This part seals a laboratory flask against 0.02 bar of water, ethanol or dilute bleach down to 5 °C, and carries a separate finger grip. Heights are from the flask's mouth: the ground glass socket is 13.4 mm wide there and narrows 1:10 on the diameter for 14 mm down, while the grip's edge sits at +7.3 mm, with a skirt below it 18.49 mm across, 3.5 mm deep and narrowing 1° a side, a ring bead 0.24 mm proud from 1.5 to 1.8 mm below that edge (flanks 45° above, 20° below), and end notches for 30 pointed radial teeth, 0.8 mm high and 2 mm wide on a 17.3 mm circle. It takes 100 N of push, 67 N of pull, 105 N mm of twist and 30 N sideways at +23 mm, must not roll, is autoclaved at 121 °C, and 50,000 are needed a year.

Polypropylene stands the autoclave and the liquids, and springs enough to seal and snap. It is injection moulded, parted at the top of the head so that no seam crosses the plug.

The plug ends in a 3 mm lip, 0.7 mm thick at the edge and 0.08 mm oversize on the diameter. The lip tapers less than the socket, so its edge seals first. The 1:10 cone above it is the stop, with the head 2.5 mm clear of the mouth.

The plug is cored from above to a 1 mm wall and closed below; the sideways push bends it to about 6 MPa. The recess is 18.4 mm across, which leaves the skirt 0.09 mm tight. Its groove strips off the core at 0.24/9.2 = 2.6% strain and has 0.15 mm of play above the bead. Teeth on the floor take twist and push. The hexagonal head, 21.6 mm across flats, stops rolling.

The model, in FreeCAD:

```python
"""Stopper body, from the plug's end at z = 0; pushed home, the flask's mouth is at z = 12.5."""

import FreeCAD as App
import Part
from FreeCAD import Vector
from math import cos, radians, sin, tan

JOINT_D = 13.4
TAPER = 0.1
PLUG_L, PLUG_IN = 15, 12.5  # pushed home; only set in, it stands 0.8 higher
PLUG_WALL = 1  # a cup, closed below
SEAL_L, BAND_H = 3, 0.3  # the plug ends in a sealing lip, which meets the cone in a faint band
SEAL_WALL, SEAL_R = 0.7, 0.3  # thin, so that it follows the glass
SQUEEZE = 0.08  # on the lip's diameter, pushed home; cooling from 20 to 5 C takes 0.02 of it
HEAD_AF, HEAD_H, HEAD_EDGE_R = 21.6, 4.8, 0.4
DRAFT, INSIDE_R = 1, 0.6
RECESS_DEPTH = 3.5
BEAD_H, BEAD_Z, BEAD_LAND, BEAD_LEAD, BEAD_BACK = 0.24, -1.5, 0.3, 20, 45  # a closed ring, as high as the head can strip off its core
OVERTRAVEL = 0.15  # the bead is in its groove so far before the skirt seats
TEETH, TOOTH_W, TOOTH_H, TOOTH_L = 30, 2, 0.8, 1.6
DOME_D = 18.4
SKIRT_WALL = 1.1
HEAD_TOP = PLUG_L + HEAD_H


def joint_r(depth):
    """Radius of the size 13 taper at a depth below the mouth."""
    return (JOINT_D - TAPER * depth) / 2


def hexagon(across_flats, z):
    """A hexagonal wire at a height, with a corner on +x."""
    r = across_flats / 2 / cos(radians(30))
    return Part.makePolygon([Vector(r * cos(radians(60 * i)), r * sin(radians(60 * i)), z) for i in range(6)]
                            + [Vector(r, 0, z)])


def turned(*points):
    """A solid turned about Z from the (x, z) points of its section, the first on the axis. A third number is the radius of that corner."""
    corners = [Vector(p[0], 0, p[1]) for p in points]
    edges, last = [], corners[0]
    for i in range(1, len(points)):
        start = end = corner = corners[i]
        if len(points[i]) == 3:
            r = points[i][2]
            back = (corners[i - 1] - corner).normalize()
            ahead = (corners[(i + 1) % len(corners)] - corner).normalize()
            half = back.getAngle(ahead) / 2
            start = corner + back * (r / tan(half))
            end = corner + ahead * (r / tan(half))
            middle = corner + (back + ahead).normalize() * (r / sin(half) - r)
        edges.append(Part.LineSegment(last, start).toShape())
        if len(points[i]) == 3:
            edges.append(Part.Arc(start, middle, end).toShape())
        last = end
    edges.append(Part.LineSegment(last, corners[0]).toShape())
    return Part.Face(Part.Wire(edges)).revolve(Vector(0, 0, 0), Vector(0, 0, 1), 360)


def seat_line(top, press=0, play=0):
    """From the floor up: with play, the wall of the head's recess and its groove; with press, the grip's skirt and its bead."""
    r, low, high = (DOME_D + press) / 2, BEAD_Z - BEAD_LAND, BEAD_Z + play
    line = [(r, -RECESS_DEPTH), (r, low - BEAD_H / tan(radians(BEAD_LEAD))), (r + BEAD_H, low),
            (r + BEAD_H, high), (r, high + BEAD_H / tan(radians(BEAD_BACK))), (r, 0)]
    return [(x + z * tan(radians(DRAFT)), top + z) for x, z in line]


def teeth(floor):
    """A ring of pointed teeth with no flats between: the grip finds them at any angle, and they take its twist."""
    x = (DOME_D - SKIRT_WALL) / 2 - TOOTH_L / 2
    outline = Part.makePolygon([Vector(x, -TOOTH_W / 2, floor), Vector(x, TOOTH_W / 2, floor),
                                Vector(x, 0, floor + TOOTH_H), Vector(x, -TOOTH_W / 2, floor)])
    tooth = Part.Face(outline).extrude(Vector(TOOTH_L, 0, 0))
    ring = [tooth.rotated(Vector(0, 0, 0), Vector(0, 0, 1), i * 360 / TEETH) for i in range(TEETH)]
    return ring[0].multiFuse(ring[1:]).removeSplitter()


def plug_point(z, inset=0):
    """A point of the plug's size 13 cone."""
    return (joint_r(PLUG_IN - z) - inset, z)


def seal_point(z, inset=0):
    """A point of the sealing lip. It tapers less than the socket, so its edge bears first and it leaves the mould without an undercut."""
    return (joint_r(PLUG_IN - SEAL_R) + SQUEEZE / 2 + (z - SEAL_R) * tan(radians(DRAFT)) - inset, z)


def plug_hollow():
    """The shallow room inside the sealing lip, round and open so that it drains."""
    mouth = seal_point(0, SEAL_WALL)
    root = (mouth[0] - SEAL_L * tan(radians(DRAFT)), SEAL_L)
    return turned((0, 0), mouth, (*root, INSIDE_R), (0, SEAL_L))


bottom, floor = SEAL_L + PLUG_WALL, HEAD_TOP - RECESS_DEPTH

# Hexagonal head, which keeps the stopper from rolling
head = Part.makeLoft([hexagon(HEAD_AF, HEAD_TOP),
                      hexagon(HEAD_AF - 2 * HEAD_H * tan(radians(DRAFT)), PLUG_L)], True, True)
head = head.makeFillet(HEAD_EDGE_R, [e for e in head.Edges if e.CenterOfMass.z < HEAD_TOP - 1])

# Plug: the lip seals; the cone above it guides, and is the stop
plug = turned((0, 0), (*seal_point(0), SEAL_R), seal_point(SEAL_L), plug_point(SEAL_L + BAND_H),
              plug_point(PLUG_L), (0, PLUG_L))
body = head.fuse(plug).removeSplitter()
body = body.makeFillet(INSIDE_R, [e for e in body.Edges
                                  if e.CenterOfMass.distanceToPoint(Vector(0, 0, PLUG_L)) < 1e-3])
body = body.cut(plug_hollow())

# Cored from above, with the recess, groove and teeth for the grip
bore = [(*plug_point(z, PLUG_WALL), INSIDE_R) for z in (bottom, floor)]
seat = seat_line(HEAD_TOP, play=OVERTRAVEL)
body = body.cut(turned((0, bottom), *bore, *seat, (0, HEAD_TOP)))
body = body.fuse(teeth(floor)).removeSplitter()

result = body
Part.show(result)
```
